This part closes the rear of a servo motor and carries its rear bearing and holding brake. Datums: the motor body's rear face and the axis.

- Body: 90 mm bore, 7 mm deep; the joint needs an O-ring.
- Four M5 tie rods at ±35.5 mm both ways, with nuts 11.8 mm across on 1 mm seals.
- Bearing 6203 (40 × 12 mm), free to slide, from 1.9 to 13.9 mm inside the body, on a wave washer 1.9 mm high. The shaft there is 17 mm.
- Brake, 5 N m: 87 mm diameter, seated 4.5 mm behind the datum, centred by its 26 mm bore, with three M4 screws on a 72 mm circle, one at the top.
- Two brake leads pass from the brake's rim into the motor, 25° off the top, to the left as seen from the rear.
- Rear cover: 120 mm square flange with an octagonal opening 114 mm across the sides and 134 mm across the cut corners, four M4 at ±52.5 mm, and a gasket squeezed to 1.6 mm.

IP55; 3,000 a year.

So many seats on one axis suit a die casting in A380, with the spigot, bearing seat and brake face machined afterwards.

The shield is a 120 mm square tray, 9.5 mm deep, open to the rear. Its 4.5 mm floor is the brake's seat, with a 2 mm pilot for the brake's bore. In front stand the 90 mm spigot with its O-ring groove and a bearing boss 15.5 mm long, which holds the washer and the whole bearing.

The tie nuts sit on pads 5.5 mm behind the datum. At 50.2 mm radius their flanges clear the brake's rim by 0.8 mm.

A 4 mm lip locates the cover. Four collars, 1.6 mm high, stop it, so the screws cannot crush the gasket. The brake leads run in a channel 4 mm wide and 2 mm deep under the brake, then through a 7 mm hole.

The model, in FreeCAD:

```python
"""Rear shield."""

import math
import FreeCAD as App
import Part
from FreeCAD import Vector

SLIP = 0.03  # play of spigots
LEAD_IN = 0.5
STOCK = 0.5
CORE_DRAFT = 2
BLEND = 0.8
CLEARANCE = {3: 3.4, 4: 4.5, 5: 5.5, 6: 6.6}
BEARINGS = {"6301": (12, 37, 12), "6203": (17, 40, 12), "6204": (20, 47, 14), "32005": (25, 47, 15)}
ORING_GROOVE_W = 2.1
ORING_GROOVE_DEPTH = 1.2
RUBBER_FITTED = 1.6
SPIGOT_L, SPIGOT_WALL = 6, 4.5
TIE_AT = 35.5
TIE_SEAT = -5.5
STATOR_D = 90
REAR_HALF, REAR_CORNER, REAR_FLAT, SHIELD_T = 60, 3.5, 39, 9.5
SHIELD_FLOOR, SHIELD_WALL, LIP_H, REAR_BOSS_R, REAR_BOSS_L = 4.5, 5.5, 4, 24.5, 15.5
COLLAR_R = 3.6  # the cover is screwed down on four collars, through the gasket
SHIELD_CORES = (55.5, 46.5)  # beside each corner screw, under the gasket
CAP_WALL = 3
CAP_SCREW_AT = 52.5
BRAKE_D = 87
BRAKE_PCD = 72
BRAKE_WAY_ANGLE, BRAKE_WAY_R, BRAKE_WAY_D, BRAKE_CHANNEL = 65, (33.5, 48), 7, (4, 2)  # the brake's leads pass under it and through the shield
PILOT_D, PILOT_L = 26, 2  # the brake's bore centres it on the shield


def polar(r, degrees):
    return r * math.cos(math.radians(degrees)), r * math.sin(math.radians(degrees))


def ring_of(r, count, start=0):
    return [polar(r, start + k * 360 / count) for k in range(count)]


def corners(x, y):
    return [(x, y), (-x, y), (-x, -y), (x, -y)]


def slope(degrees):
    return math.tan(math.radians(degrees))


def octagon(half, flat):
    return [(half, flat), (flat, half), (-flat, half), (-half, flat), (-half, -flat), (-flat, -half), (flat, -half), (half, -flat)]


def chamfered(points):
    """An outline of (r, z) or (r, z, chamfer), with the chamfers worked in."""
    out = []
    for k, (r, z, *size) in enumerate(points):
        for near in (points[k - 1], points[(k + 1) % len(points)]) if size else ():
            share = size[0] / math.dist((r, z), near[:2])
            out.append((r + (near[0] - r) * share, z + (near[1] - z) * share))
        if not size:
            out.append((r, z))
    return out


def outline(points, radius, z):
    """The wire of an octagon at height z, with rounded corners."""
    tips = [Vector(x, y, z) for x, y in points]
    trim = radius * slope(22.5)
    rise = radius * (1 / math.cos(math.radians(22.5)) - 1)
    arcs = []
    for k, tip in enumerate(tips):
        before = (tips[k - 1] - tip).normalize()
        after = (tips[(k + 1) % len(tips)] - tip).normalize()
        inward = (before + after).normalize()
        arcs.append(Part.Arc(tip + before * trim, tip + inward * rise, tip + after * trim).toShape())
    edges = []
    for arc, following in zip(arcs, arcs[1:] + arcs[:1]):
        edges += [arc, Part.makeLine(arc.Vertexes[-1].Point, following.Vertexes[0].Point)]
    return Part.Wire(edges)


def tapered(points, radius, z0, z1, draft):
    """A rounded octagon at z0 that narrows toward z1."""
    half, flat = points[0]
    inset = abs(z1 - z0) * slope(draft)
    end = octagon(half - inset, flat - inset * slope(22.5))
    return Part.makeLoft([outline(points, radius, z0), outline(end, radius - inset, z1)], True, True)


def turned(points):
    """A turned shape, from its half section revolved about Z."""
    section = [Vector(r, 0, z) for r, z in chamfered(points)]
    solid = Part.Face(Part.makePolygon(section + section[:1])).revolve(Vector(0, 0, 0), Vector(0, 0, 1), 360)
    if solid.Volume < 0:
        solid.reverse()
    return solid


def peg(r, z0, z1, draft=0, at=(0, 0)):
    """A boss, core or bore of radius r at z0 that narrows toward z1."""
    base, way, length = Vector(at[0], at[1], z0), Vector(0, 0, math.copysign(1, z1 - z0)), abs(z1 - z0)
    if not draft:
        return Part.makeCylinder(r, length, base, way)
    return Part.makeCone(r, r - length * slope(draft), length, base, way)


def pegs(places, r, z0, z1, draft=0):
    return [peg(r, z0, z1, draft, at) for at in places]


def rims(shape, z):
    """The edges of a shape that lie level at z."""
    return [e for e in shape.Edges if abs(e.BoundBox.ZMin - z) < 0.01 and abs(e.BoundBox.ZMax - z) < 0.01]


def grooved_spigot(d, z0, z1):
    """A spigot from its shoulder at z0 to its end at z1, with an O-ring groove halfway."""
    r, mid, half = (d - SLIP) / 2, (z0 + z1) / 2, math.copysign(ORING_GROOVE_W / 2, z1 - z0)
    return [(r, z0), (r, mid - half), (d / 2 - ORING_GROOVE_DEPTH, mid - half), (d / 2 - ORING_GROOVE_DEPTH, mid + half), (r, mid + half), (r, z1, LEAD_IN)]


def ring(bore, outside, high, z):
    base = Vector(0, 0, z)
    return Part.makeCylinder(outside / 2, high, base).cut(Part.makeCylinder(bore / 2, high, base))


def rear_inside(inset):
    """The octagon of the rear cover, moved in by inset."""
    return octagon(REAR_HALF - inset, REAR_FLAT - inset * slope(22.5))


REAR_SQUARE = octagon(REAR_HALF, REAR_HALF - REAR_CORNER)
BRAKE_SCREWS = ring_of(BRAKE_PCD / 2, 3, 90)
REAR_SPIGOT = [(90, 0), *grooved_spigot(STATOR_D, 0, SPIGOT_L)]


def rear_shield_casting():
    """z = 0 lies on the finned body; the tray opens to the rear."""
    bore, spigot, floor = BEARINGS["6203"][1] / 2, STATOR_D / 2, -SHIELD_FLOOR - STOCK
    shield = tapered(REAR_SQUARE, 1.5, -SHIELD_T, STOCK, 1.5)
    shield = shield.fuse(tapered(rear_inside(CAP_WALL + 0.3), 4, -SHIELD_T, -SHIELD_T - LIP_H, 4))  # pilot of the cover
    tray = tapered(rear_inside(SHIELD_WALL), 4, -SHIELD_T - LIP_H, 0.5 - SHIELD_FLOOR, 3.5)
    tray = tray.makeFillet(BLEND, rims(tray, 0.5 - SHIELD_FLOOR))
    shield = shield.cut(tray)
    shield = shield.fuse(peg(BRAKE_D / 2 + 1, 0, floor, 10))
    shield = shield.fuse(pegs(corners(TIE_AT, TIE_AT), 6.5, 0, TIE_SEAT, 10))
    shield = shield.fuse(peg(spigot + 0.6, 0, SPIGOT_L + STOCK, 2.5))
    shield = shield.cut(peg(spigot - SPIGOT_WALL + 0.3, SPIGOT_L + STOCK, 0, 4))
    shield = shield.fuse(peg(REAR_BOSS_R + 0.5, -1, REAR_BOSS_L + STOCK, CORE_DRAFT)).removeSplitter()
    shield = shield.makeFillet(BLEND, rims(shield, 0))
    shield = shield.fuse(pegs(BRAKE_SCREWS, 5.3, -1, SPIGOT_L - STOCK, 4))
    shield = shield.cut(pegs(BRAKE_SCREWS, 1.5, floor, SPIGOT_L - 2, 1.5))
    shield = shield.fuse(peg(PILOT_D / 2 + 0.7, floor, -SHIELD_FLOOR - PILOT_L, 5))
    cap_screws = corners(CAP_SCREW_AT, CAP_SCREW_AT)
    shield = shield.fuse(pegs(cap_screws, COLLAR_R, -SHIELD_T, -SHIELD_T - RUBBER_FITTED, 3))
    shield = shield.cut(pegs(cap_screws, 1.5, -SHIELD_T - RUBBER_FITTED, -1, 1.5))
    shield = shield.cut(pegs(corners(*SHIELD_CORES) + corners(*SHIELD_CORES[::-1]), 2, -SHIELD_T, -2.5, 3))
    shield = shield.cut(turned([(0, REAR_BOSS_L + STOCK), (bore - 0.2, REAR_BOSS_L + STOCK), (bore - 0.9, STOCK), (15.7, STOCK), (15.5, STOCK - 1.5), (0, STOCK - 1.5)]))
    return shield.removeSplitter()


REAR_BORE = [(BEARINGS["6203"][1] / 2, REAR_BOSS_L, LEAD_IN), (BEARINGS["6203"][1] / 2, 0), (16, 0), (16, -1.5), (10, -1.5), (10, -SHIELD_FLOOR - PILOT_L - 1)]

shield = rear_shield_casting()
shield = shield.common(turned([*REAR_SPIGOT, (REAR_BOSS_R + 2, SPIGOT_L), (REAR_BOSS_R + 2, REAR_BOSS_L), *REAR_BORE, (10, -20), (90, -20)]))
shield = shield.cut(ring(PILOT_D - SLIP, BRAKE_D + 4, PILOT_L, -SHIELD_FLOOR - PILOT_L))
for places, d in ((corners(TIE_AT, TIE_AT), CLEARANCE[5]), (BRAKE_SCREWS, 4), (corners(CAP_SCREW_AT, CAP_SCREW_AT), 4)):
    shield = shield.cut(pegs(places, d / 2, SPIGOT_L, -SHIELD_T - RUBBER_FITTED))
shield = shield.cut(peg(BRAKE_WAY_D / 2, 1, -SHIELD_T, at=polar(BRAKE_WAY_R[0], BRAKE_WAY_ANGLE)))

(near, far), half, low = BRAKE_WAY_R, BRAKE_CHANNEL[0] / 2, -SHIELD_FLOOR - 1
slot = Part.Wire([
    Part.makeLine(Vector(near, -half, low), Vector(far, -half, low)),
    Part.Arc(Vector(far, -half, low), Vector(far + half, 0, low), Vector(far, half, low)).toShape(),
    Part.makeLine(Vector(far, half, low), Vector(near, half, low)),
    Part.Arc(Vector(near, half, low), Vector(near - half, 0, low), Vector(near, -half, low)).toShape(),
])
channel = Part.Face(slot).extrude(Vector(0, 0, BRAKE_CHANNEL[1] + 1))
channel.rotate(Vector(0, 0, 0), Vector(0, 0, 1), BRAKE_WAY_ANGLE)
shield = shield.cut(channel)

result = shield.removeSplitter()
Part.show(result)
```
